- Closes the underside of a robot base, so that five cables and hoses, 6 to 16 mm thick, can lie in a loose bow on it. They slide and twist as the robot turns ±170°.
- Datum: the turning axis, and the steel plate the base stands on.
- The base's underside is 5 mm above that plate. Its round opening is 240 mm across.
- Four M4 threads face down at 133 mm radius, at 0°, 90°, 180° and 270°.
- The base's corner pads come within 124 mm of the axis on the diagonals.
- The steel plate has a 120 mm hole in the middle.
- Drips fall from four drains on a 210 mm circle, at 45°.
- 800 a year.

Cables rub here for years, so I want a slippery sheet without a coating to wear through: acetal, laser cut. Without a closed middle the bow could sag into the plate's 120 mm hole and chafe on its edge.

Only 5 mm of height is free. A 4 mm sheet leaves 1 mm below it, which rules out raised screw heads. The four holes are countersunk from below for flush M4 screws.

The disc is 246 mm across. It laps the 240 mm opening by 3 mm all round and still passes the corner pads at 124 mm radius. The screws lie further out, so four ears, 22 mm wide, reach them between the pads. Four 8 mm holes under the drains let the drips through.

The model, in FreeCAD:

```python
"""Cable floor. Z is the turning axis; Z = 0 is the sheet's underside, 1 mm above the steel plate."""

import math
import FreeCAD as App
import Part
from FreeCAD import Vector

CLEARANCE = {3: 3.4, 4: 4.5, 5: 5.5, 6: 6.6, 8: 9, 10: 11, 16: 18}
CABLE_FLOOR_D, CABLE_FLOOR_T, CABLE_FLOOR_PCD, COUNTERSINK = 246, 4, 266, 9.2  # the waist's cable loop slides on it
ORIGIN = Vector(0, 0, 0)


def polar(r, angle):
    return r * math.cos(math.radians(angle)), r * math.sin(math.radians(angle))


def ring(at, d, count, start=0):
    """A bolt circle."""
    return [at + Vector(*polar(d / 2, start + 360 * k / count), 0) for k in range(count)]


DRAINS = ring(ORIGIN, 210, 4, 45)


def slot(length, width, height):
    """A slot along X; the length is between the centres of its ends."""
    x, r = length / 2, width / 2
    a, b, c, d = Vector(-x, -r, 0), Vector(x, -r, 0), Vector(x, r, 0), Vector(-x, r, 0)
    outline = Part.Wire([
        Part.LineSegment(a, b).toShape(),
        Part.Arc(b, Vector(x + r, 0, 0), c).toShape(),
        Part.LineSegment(c, d).toShape(),
        Part.Arc(d, Vector(-x - r, 0, 0), a).toShape(),
    ])
    return Part.Face(outline).extrude(Vector(0, 0, height))


floor = Part.makeCylinder(CABLE_FLOOR_D / 2, CABLE_FLOOR_T)
for angle in (0, 90):
    ear = slot(CABLE_FLOOR_PCD, 22, CABLE_FLOOR_T)  # ears
    ear.rotate(ORIGIN, Vector(0, 0, 1), angle)
    floor = floor.fuse(ear)
floor = floor.removeSplitter()

for spot in DRAINS:
    floor = floor.cut(Part.makeCylinder(8 / 2, CABLE_FLOOR_T, spot))

# screw holes, countersunk from the underside at 90 degrees
for spot in ring(ORIGIN, CABLE_FLOOR_PCD, 4):
    floor = floor.cut(Part.makeCylinder(CLEARANCE[4] / 2, CABLE_FLOOR_T, spot))
    floor = floor.cut(Part.makeCone(COUNTERSINK / 2, 0, COUNTERSINK / 2, spot))

result = floor
Part.show(result)
```
